Where a drone's landing leg meets a thin brace, two half shells close around both tubes. Design the half that the screws enter first; 400 are needed a year.

Datum: the crossing of the tubes' axes. x runs along the brace, z is square to it in the plane of both tubes, and y points out of that plane toward this half.

- Leg: 28.575 mm round, 67° from the brace, leaning toward +x at the top.
- Brace: 15.875 mm round, beginning at x = 20.
- Both tubes have 4.1 mm cross holes along y, at x = 0 and x = 34.
- The other half has pilot holes for 2.9 × 13 mm tapping screws at x, z = (-10.2, 27.1), (-26.6, -11.5), (38, 12.5) and (26, -12.5).
- In a hard landing the brace pulls with about 290 N.
- Mud, stubble, sun and rinsing.

Friction on painted tube can't be trusted with 290 N, so the pull goes through an M4 bolt in each tube. The shell gives those bolts 12 mm bosses, which end 19 mm from the middle plane at the leg and 11.5 mm from it at the brace. This half takes 145 N. On the 3.6 mm of boss outside the brace that is about 10 MPa, which PA12 bears.

The four small screws only close the shells. They stand in 8.5 mm posts with 3.2 mm holes here, and their heads are sunk to 5 mm above the middle plane. A flat web, 2.6 mm thick in this half, links the posts with both sleeves.

The sleeves are 3 mm thick. The leg's is 56 mm long, which steadies the angle. The half stops 0.4 mm short of the middle plane, so the shells close on the tubes before they meet each other.

The skewed bores would need moulds of their own, and 400 a year don't justify them. The shell is printed from PA12 powder.

CAD program (build123d, mm):

```python
"""Knee cap."""

from build123d import *

UP = (Align.CENTER, Align.CENTER, Align.MIN)
BOTH = (1, -1)


def at(frame, *point):
    return list((frame * Pos(*point)).position)


def way(frame, *direction):
    return list((frame * Pos(*direction)).position - frame.position)


def facing(point, direction):
    """A place whose z axis points along direction."""
    return Plane(point, z_dir=direction).location


def block(x0, x1, y0, y1, z0, z1, mode=Mode.ADD):
    with Locations((min(x0, x1), min(y0, y1), min(z0, z1))):
        Box(abs(x1 - x0), abs(y1 - y0), abs(z1 - z0), align=Align.MIN, mode=mode)


def rod(d, start, direction, length, mode=Mode.ADD):
    with Locations(facing(start, direction)):
        Cylinder(d / 2, length, align=UP, mode=mode)


def bore(d, start, direction, length):
    rod(d, start, direction, length, Mode.SUBTRACT)


def prism(plane, outline, start, end, radius=0):
    """An outline on a plane, drawn out from start to end along the plane's normal. A third number rounds that corner."""
    with BuildPart() as part:
        with BuildSketch(plane.offset(start)) as sketch:
            Polygon(*(p[:2] for p in outline), align=None)
            for p in outline:
                if r := (p[2] if len(p) > 2 else radius):
                    fillet(sketch.vertices().sort_by_distance((*p[:2], 0))[0], r)
        extrude(amount=end - start, dir=plane.z_dir)
    return part.part


LEG_D = 28.575
LEG_TOP, LEG_FOOT = (198, 184, 546), (336, 364, LEG_D / 2)  # corners of the centre line
BRACE_Z = 265
BRACE_D = 15.875
BRACE_SHORT = 20
LEG_WAY = (Vector(LEG_TOP) - Vector(LEG_FOOT)).normalized()
KNEE = Vector(LEG_FOOT) + LEG_WAY * ((BRACE_Z - LEG_FOOT[2]) / LEG_WAY.Z)
BRACE_BOLT_AT, KNEE_BOLT_HOLE = 34, 4.1
KNEE_ANGLE = LEG_WAY.get_angle(Vector(-KNEE.X, -KNEE.Y, 0))
KNEE_LEAN = Rot(0, 90 - KNEE_ANGLE, 0)
KNEE_SCREWS = [*(tuple(at(KNEE_LEAN, -20, 0, side * 21)[::2]) for side in BOTH), (38, 12.5), (26, -12.5)]
KNEE_EAR, KNEE_SPLIT = 5, 0.4
KNEE_BOLTS = [(0, 19, 45), (BRACE_BOLT_AT, 11.5, 30)]  # through the leg and through the brace: x, half the grip, length
side = 1

leg = Vector(way(KNEE_LEAN, 0, 0, 1))
with BuildPart() as half:
    rod(LEG_D + 6, leg * -28, leg, 56)
    rod(BRACE_D + 6, (0, 0, 0), (1, 0, 0), 48)
    with Locations(KNEE_LEAN):
        block(-24, 0, -3, 3, -27, 27)
    add(prism(Plane.XZ, [(0, -16), KNEE_SCREWS[3], (44, 0), KNEE_SCREWS[2], (10, 18)], -3, 3))
    for x, z in KNEE_SCREWS:
        rod(8.5, (x, -9, z), (0, 1, 0), 9 + KNEE_EAR)
    for x, grip, _ in KNEE_BOLTS:
        rod(12, (x, -grip, 0), (0, 1, 0), 2 * grip)
        bore(KNEE_BOLT_HOLE + 0.2, (x, -grip, 0), (0, 1, 0), 2 * grip)
    bore(LEG_D, leg * -40, leg, 80)
    bore(BRACE_D, (BRACE_SHORT - 1, 0, 0), (1, 0, 0), 40)
    for x, z in KNEE_SCREWS:
        bore(3.2 if side > 0 else 2.4, (x, -9, z), (0, 1, 0), 9 + KNEE_EAR)
        bore(6.2, (x, KNEE_EAR, z), (0, 1, 0), 20)
    split(bisect_by=Plane((0, side * KNEE_SPLIT, 0), z_dir=(0, side, 0)))

result = half.part
```
